Between a servo motor's cable outlet and the flat pad under it, 32 mm wide and 21 mm long, oil mist has to be kept out. The outlet is screwed down until four collars, 4.7 mm across, stop it 1 mm above the pad; from the pad's front edge they stand at y = 3 and 14.6, x = ±12.3. Mains and signal cores drop through one window in the pad, 16.2 x 8 mm with 2.5 mm corners, centred at y = 6.1, whose metal edge must not chafe them; a wall in the outlet at x = -0.75 parts the mains cores, on the side of greater x, from the signal cores, and the two must not touch in the window either. The place reaches about 95 °C, and 20,000 are needed a year.

The joint needs a soft sheet, but the window also needs a lining and a partition. A die-cut gasket can give neither, so this one is compression moulded in NBR, which stands oil.

It is 1.25 mm thick when free. The collars stop the outlet at 1 mm, which squeezes it by 20%. The holes round the collars are 4.9 mm, so that no rubber is caught under them.

A collar with a 1 mm wall goes 3 mm down into the window. It covers the upper edge and holds the cores off the metal below. A web 1 mm thick crosses the opening at x = -0.75, over the full depth of sheet and collar, and keeps the two sets of cores apart. It stands off centre, so the mains side is the wider one: 7.35 mm against 5.85 mm.

The part in build123d (millimetres):

```python
"""Outlet gasket 80. Its collar lines the cover's window, and a web across it keeps the power cores from the signal cores."""

from math import cos, radians, sin
from build123d import *

SHRINK, RING_SHRINK = 0.04, 0.06  # on the shaft: the steel core, and the aluminium rings, which lose 0.02 when hot
CLEARANCE = {2: 2.4, 2.5: 2.9, 3: 3.4, 4: 4.5}
BEARINGS = {6204: (20, 47, 14, 28.6), 6202: (15, 35, 11, 21.4), 6001: (12, 28, 8, 17.1)}  # bore, outside, width, inner ring
TIE_ANGLE = 45 + 12.5
POCKET_ANGLE = 90 - TIE_ANGLE  # coring pockets and the dowels lie opposite the tie screws
REAR_WEB = 4
BEARING_Z = 6
WAVE_GAP = 1.5
SHEET = 0.35
LINER = 0.2
KEY_BACK = 8
MAGNET_PLAY = 0.5
RING_BOARD = 1.2
PIN_PROUD = 0.6
CAP_Z, CAP_EDGE, WINDOW_LENGTH, WINDOW_CORNER, DIVIDER = 4, 3, 8, 2.5, 1
GASKET_FREE, GASKET_FITTED, GASKET_COLLAR = 1.25, 1, 1  # 50 Shore A
JAW_T = 1.2
JAW_PITCH = 2.5
JAW_BACK = 1.1
POWER_D = 5.5
SIGNAL_D = 4


def polar(radius, angle):
    return radius * cos(radians(angle)), radius * sin(radians(angle))


class Frame:
    """The sizes that change with the frame: by(80 frame, 60 frame)."""

    def __init__(f, side):
        by = lambda large, small: large if side == 80 else small
        f.side = side
        f.place = Plane((by(0, -75.5), by(0, -3), side / 2), x_dir=(-1, 0, 0), z_dir=(0, 1, 0)).location

        # Ratings
        f.watts, f.rated_nm, f.peak_nm, f.amps, f.peak_amps = by((750, 2.39, 7.2, 4, 12.5), (400, 1.27, 3.8, 2.8, 9.2))
        f.radial_n, f.axial_n = by((390, 150), (245, 74))

        # Standard servo flange, pilot h7; shaft h6 with a keyway to DIN 6885
        f.bolt_circle, f.bolt_d = by(90, 70), by(6, 4.5)
        f.pilot_d = by(70, 50)
        f.shaft_d, f.shaft_length = by(19, 14), by(35, 30)
        f.key_width, f.key_depth, f.key_length = by((6, 3.5, 25), (5, 3, 20))

        # Front shield
        f.flange_t, f.corner = by(8, 6), by(4, 3)
        f.recess_d, f.hub_d, f.seal_d, f.front_rib = by(66, 47), by(36, 27), by(32, 24), by(2.5, 2)
        f.tie_circle, f.tie_d, f.counterbore = by(83, 62), by(4, 3), by(8, 6)
        f.tie_length, f.rear_screw_length, f.tie_thread = by((12, 16, 10), (10, 12, 8.5))
        f.front_bearing, f.rear_bearing = by(6204, 6202), by(6202, 6001)
        f.front_boss_d, f.front_boss_z, f.relief_d = by(55, 42), by(24, 20), by(41, 31)
        f.throat_d, f.pocket_d = f.seal_d - 1.2, by(5, 2.6)

        # Housing and rear shield
        f.length, f.rear_t = by(125, 94), by(8, 7)
        f.band, f.notch = by(26.5, 19.5), by(30, 22.8)
        f.grooves, f.groove_width, f.groove_depth = by((12, 17, 22), (9, 12.5, 16)), by(2.2, 1.6), by(1.5, 1.2)
        f.stator_d, f.stator_shrink = by(75, 56), 0.09  # bore H6; 0.03 and 0.045 tight at 90 C, and a pin keys the stack at any heat
        f.key_pin_d, f.key_pin_length = by((3, 4), (2.5, 3))
        f.front_bore, f.rear_bore, f.extruded_bore = f.stator_d - 1.6, f.stator_d + 0.4, f.stator_d - 2.6
        f.spigot, f.spigot_wall = by(5, 4), by(4.2, 3)
        f.rear_boss_d, f.passage_d = by(40.5, 32.5), by(16, 14)
        f.phase_r = by(23.3, 19.2)

        # Stator
        f.sheets, f.stack_z = by(170, 129), by(38.5, 27.5)  # stator and rotor are stacked to height, within one sheet
        f.stator_bore, f.tooth, f.tip, f.slot_opening = by((46, 5.4, 0.8, 2.8), (32, 3.7, 0.6, 2))
        f.shoe_r, f.yoke_r = by(24.8, 17.3), by(33.2, 24.8)
        f.pin_r, f.pin_d, f.peg_d, f.seam_d = by((34.4, 1, 2, 2), (25.8, 0.8, 1.5, 1.6))
        f.pin_side, f.pin_length = by((0.8, 8.5), (0.6, 6.5))
        f.former_d, f.former_t, f.saddle = by(71.6, 53.8), by(2, 1.5), by(1, 0.6)
        f.former_height, f.former_notch, f.former_flange = by((10, 6.5, 6.5), (6.7, 4.4, 5))
        # The needle's lane is over three wires wide. With its enamel the wire fills 65% and 68% of the coil that is left beside it.
        f.turns, f.wire_d, f.needle_gap = by((68, 0.56, 1.8), (100, 0.38, 1.3))
        f.ring_d, f.ring_bore = by((72, 42.4), (54, 34))
        f.cup_wall, f.cup_bore = by((1.2, 54), (0.9, 44.6))

        # Rotor
        f.collar_d, f.core_d, f.neck_d, f.tail_d = by((27, 24, 20, 12), (20, 18, 16, 10))
        f.flat_r, f.nib_r = by(19, 12.7), by(20.5, 13.8)
        f.stacking_r, f.stacking_d = by((15, 2), (10.8, 1.5))
        f.magnet_width, f.magnet_t, f.magnet_crown = by((11, 3, 14), (7.5, 2.5, 10.5))
        f.wave_bore, f.wave_strip, f.wave_free = by((27, 0.6, 2.4), (21, 0.4, 2.4))  # 152 and 79 N of preload, as much as the rated thrust

        # Encoder cover
        f.cover_bore, f.cover_flange_d, f.gate_land = by(58, 47), by(67, 55), by(30, 21)
        f.cover_spigot_bore, f.cover_circle, f.cover_screw, f.lug_d = by((54, 71, 3, 6.4), (44.6, 55.4, 2.5, 5.4))
        f.pad_y, f.pad_width = by(32, 25.5), by(32, 26)

        # Outlet
        f.cap_width, f.cap_top, f.cap_chamfer = by((18, 50.6, 3.4), (14, 37.2, 2.5))
        f.cap_length = by(21, 19.6)
        f.entry_d, f.entry_x, f.entry_y, f.entry_depth = by((5.2, 4.4, 45.7, 2.2), (4, 3.4, 33.5, 1.8))
        f.cap_wall, f.cap_rear, f.foot_t = by((1.8, 2.2, 2), (1.2, 1.8, 1.6))
        f.cap_screw, f.cap_screw_length, f.cap_screw_x = by((2.5, 6, 12.3), (2, 5, 10))
        f.cable_y, f.cable_gap, f.seal_wall, f.seal_squeeze = by((40, 1.9, 1, 0.32), (31.7, 0.7, 0.6, 0.2))

        # What follows from them
        f.journal_d, f.front_seat_d, front_width, _ = BEARINGS[f.front_bearing]
        f.rear_journal_d, f.rear_seat_d, rear_width, _ = BEARINGS[f.rear_bearing]
        f.collar_z = BEARING_Z + front_width
        f.stack = f.sheets * SHEET
        f.stack_end = f.stack_z + f.stack
        f.joint_z = f.length - f.rear_t
        f.housing_length = f.joint_z - f.flange_t
        f.wave_z = f.length - REAR_WEB - WAVE_GAP
        f.rear_bearing_z = f.wave_z - rear_width
        f.rotor_r, f.magnet_length = f.flat_r + f.magnet_t, f.stack - MAGNET_PLAY
        f.balance_bore = f.core_d + SHRINK - RING_SHRINK
        f.ring_z = f.stack_end + f.former_height
        f.ring_top = f.ring_z + RING_BOARD
        f.pin_z = f.ring_top + PIN_PROUD - f.pin_length
        f.coil_from, f.coil_to = f.shoe_r + 0.15, f.yoke_r - LINER - 0.05
        f.key_pin_z, f.key_pin_r = f.stack_end - KEY_BACK, side / 2 - f.key_pin_length
        f.counterbore_depth = f.tie_d + 0.2
        f.dowel_at = polar(f.tie_circle / 2, POCKET_ANGLE)
        f.cap_height = f.cap_top - f.pad_y - GASKET_FITTED
        f.cap_engaged = f.cap_screw_length - f.foot_t - GASKET_FITTED
        f.window_width, f.window_z = f.cap_width - 2 * f.cap_wall + 1.8, CAP_Z + f.cap_wall + 0.3 + WINDOW_LENGTH / 2

        # In the outlet, from the cap's front face and its underside; the power cable lies on its +x side
        span = POWER_D + f.cable_gap + SIGNAL_D
        f.cables = ((span - POWER_D) / 2, POWER_D), ((SIGNAL_D - span) / 2, SIGNAL_D)
        f.cable_height, f.divider_x = f.cable_y - f.pad_y - GASKET_FITTED, (SIGNAL_D - POWER_D) / 2
        f.seal_width, f.seal_height = span + 2 * f.seal_wall, POWER_D + 2 * f.seal_wall
        f.sheath_end = f.cap_wall + 10
        f.jaws = [f.cap_length - f.cap_rear - JAW_BACK - JAW_T / 2 - k * JAW_PITCH for k in (1, 0)]
        f.cap_screws = [(way * f.cap_screw_x, y) for y in (CAP_EDGE, f.jaws[0]) for way in (1, -1)]

    def at(f, z, x=0, y=0):
        """The place of a piece that stands z behind the mounting face."""
        return f.place * Pos(x, y, z)

    def around(f, z, radius, count, start=0):
        return [f.at(z) * place for place in PolarLocations(radius, count, start).local_locations]

    def turned(f, z, radius, angles):
        return [f.at(z) * Rot(0, 0, angle) * Pos(radius, 0) for angle in angles]

    def pad(f):
        """The outlet's pad on the cover: z upward, y to the rear from the cap's front face."""
        return Plane((0, f.pad_y, CAP_Z), x_dir=(-1, 0, 0), z_dir=(0, 1, 0))

    def on_pad(f, height, x=0, y=0):
        return f.at(f.length) * f.pad().location * Pos(x, y, height)


F80, F60 = FRAMES = Frame(80), Frame(60)


def window_outline(f, inset=0):
    """On the pad: the window by which the cores enter the cover."""
    with BuildSketch() as window:
        with Locations((0, f.window_z - CAP_Z)):
            RectangleRounded(f.window_width - 2 * inset, WINDOW_LENGTH - 2 * inset, WINDOW_CORNER - inset)
    return window.sketch


f = F80

with BuildPart() as gasket:
    with BuildSketch():
        RectangleRounded(f.pad_width, f.cap_length, 2, align=(Align.CENTER, Align.MIN))
        with Locations(*f.cap_screws):
            Circle(CLEARANCE[f.cap_screw] / 2 + 1, mode=Mode.SUBTRACT)
    extrude(amount=GASKET_FREE)
    extrude(window_outline(f), -3 * GASKET_COLLAR)
    with BuildSketch():
        add(window_outline(f, GASKET_COLLAR))
        with Locations((f.divider_x, 0)):
            Rectangle(DIVIDER, f.cap_length, align=(Align.CENTER, Align.MIN), mode=Mode.SUBTRACT)
    extrude(amount=3 * GASKET_COLLAR, both=True, mode=Mode.SUBTRACT)

result = gasket.part
```
